On top of a robot's elbow, the main cable harness meets the shorter one that goes on to the wrist. Two motor cables and two encoder cables join there by M12 panel plugs, which need 12.2 mm holes. Design what carries these four plugs and anchors both harnesses, each 14 mm thick, so that no pull reaches the plugs.

The elbow's top is a milled aluminium flat, x = -78 to 35, y = -92 to 48, measured from the elbow axis's crossing with the arm's middle; x is forward. Four M8 threads for customers' equipment, at x = -60 and 10, y = -70 and 30, must stay free. The main harness comes from the left, at about y = 120. The wrist harness leaves on the right and rises to a hollow shaft 155 mm above the flat. Paint mist settles here. 1,500 a year.

One sheet can be floor, plug wall and cable post, so I cut it by laser from 2.5 mm DC01 and bend it twice.

The floor is 60 mm wide, from x = -55 to 5. That passes between the two rows of M8 threads with 1 mm to spare on each side. Straight edges would clear the threads, but not what is screwed down on them: an M8 washer is 16 mm wide and would lap 3 mm over the floor. So the edges have notches of 9 mm radius round the three threads that the floor passes, at x = -60, y = -70 and at x = 10, y = -70 and 30, which leave 1 mm round a washer. A wider foot goes on spacers 16 mm wide and 6 mm high, which lift it over the floor and its screw heads. Three M5 button-head screws hold the floor; their heads end 5.25 mm above the flat, where cap heads would reach 7.5 mm and meet the foot.

The plug wall is bent up at y = 8, across the harnesses' path, so that each side takes one harness. It is 51 mm high, with four holes in two rows, 22 mm apart along and 20 mm in height. Beside it the floor narrows and runs on to y = 130, out to where the main harness arrives, and holds that harness's clip. The notch at y = 30 leaves 9 mm of the 13 mm there. Even a side pull of 30 N on the clip, 90 mm further on, bends that with only 30 x 90 / (2.5 x 9² / 6) = 80 MPa, and DC01 bears 140. At the right-hand end a 91 mm post holds the other clip high up, on the way to the hollow shaft.

Both clips screw into pressed-in M5 nuts, as the sheet is too thin for threads. Powder coating suits the mist.

The model, in OpenSCAD:

```openscad
// Cable tray.

$fn = 96;
eps = 0.01;

CLINCH_D = 6.4;  // M5 self-clinching nut: shank
SHIELD_T = 2.5;
TRAY_X = [-55, 5];
TRAY_Y = [-84, 130];
TRAY_SCREWS = [[-44, -64], [-6, -64], [-1.5, 40]];
SCREW_D = 5.5;
TRAY_NOTCHES = [[-60, -70], [10, -70], [10, 30]];  // round the M8 threads beside the floor, for washers of 16 mm
NOTCH_D = 18;
TRAY_W = TRAY_X[1] - TRAY_X[0];
TRAY_CLIP = [-19, 120];  // it carries the wrist harness's plugs
POST_CLIP = [50, 76];
POST_WALL_H = 86;
PLUG_WALL_W = 44;
PLUG_WALL_H = 46;
PLUG_WALL_Y = 8;
PLUG_X = [-44, -22];
PLUG_Z = [40, 20];
PLUG_D = 12.2;  // for M12 panel plugs
PLUG_WALL_END = TRAY_X[0] + PLUG_WALL_W;

TRAY_FLAT = [
    [TRAY_X[0], TRAY_Y[0]],
    [TRAY_X[1], TRAY_Y[0]],
    [TRAY_X[1], TRAY_Y[1], 4],
    [-40, TRAY_Y[1], 4],
    [-40, 108, 4],
    [PLUG_WALL_END + 3, 68, 4],
    [PLUG_WALL_END + 3, PLUG_WALL_Y - 3],
    [PLUG_WALL_END, PLUG_WALL_Y - 3],
    [PLUG_WALL_END, PLUG_WALL_Y],
    [TRAY_X[0], PLUG_WALL_Y]
];

function tab(width, length, r = 4) = [[0, 0], [width, 0], [width, length, r], [0, length, r]];

function unit(v) = v / norm(v);
function xy(c) = [c[0], c[1]];

// The arc of radius r that rounds corner p between its neighbours a and b
function arc(a, p, b, r) =
    let (
        da = unit(a - p),
        db = unit(b - p),
        half = acos(da * db) / 2,
        centre = p + unit(da + db) * r / sin(half),
        start = p + da * r / tan(half) - centre,
        from = atan2(start[1], start[0]),
        turn = (180 - 2 * half) * sign(cross(p - a, b - p)),
        steps = ceil($fn * abs(turn) / 360)
    )
    [for (i = [0 : steps]) centre + r * [cos(from + turn * i / steps), sin(from + turn * i / steps)]];

// An outline through corners [u, v] or [u, v, radius]
module shape(corners) {
    n = len(corners);
    polygon([
        for (i = [0 : n - 1])
            let (c = corners[i])
            each len(c) == 3
                ? arc(xy(corners[(i + n - 1) % n]), xy(c), xy(corners[(i + 1) % n]), c[2])
                : [c]
    ]);
}

// One flat of the sheet; the children are its holes
module flat(corners) {
    linear_extrude(SHIELD_T)
        difference() {
            shape(corners);
            children();
        }
}

// A quarter bend along x, with an inside radius of one thickness
module bend(width) {
    t = SHIELD_T;
    step = 360 / $fn;
    rotate([90, 0, 90])
        linear_extrude(width)
            polygon(concat(
                [[-eps, t], [-eps, 0]],
                [for (a = [-90 : step : 0]) [2 * t * cos(a), 2 * t + 2 * t * sin(a)]],
                [[2 * t, 2 * t + eps], [t, 2 * t + eps]],
                [for (a = [0 : -step : -90]) [t * cos(a), 2 * t + t * sin(a)]]
            ));
}

// A bend and the upright flat above it; the children are the holes in the flat
module flange(width, length) {
    bend(width);
    translate([0, 2 * SHIELD_T, 2 * SHIELD_T])
        rotate([90, 0, 0])
            flat(tab(width, length)) children();
}

union() {
    flat(TRAY_FLAT) {
        for (p = TRAY_SCREWS) translate(p) circle(d = SCREW_D);
        for (p = TRAY_NOTCHES) translate(p) circle(d = NOTCH_D);
        translate(TRAY_CLIP) circle(d = CLINCH_D);
    }

    // Plug wall
    translate([TRAY_X[0], PLUG_WALL_Y, 0])
        flange(PLUG_WALL_W, PLUG_WALL_H)
            for (x = PLUG_X, z = PLUG_Z)
                translate([x - TRAY_X[0], z - 2 * SHIELD_T]) circle(d = PLUG_D);

    // Post wall
    translate([TRAY_X[1], TRAY_Y[0], 0])
        rotate(180)
            flange(TRAY_W, POST_WALL_H)
                translate(POST_CLIP) circle(d = CLINCH_D);
}
```
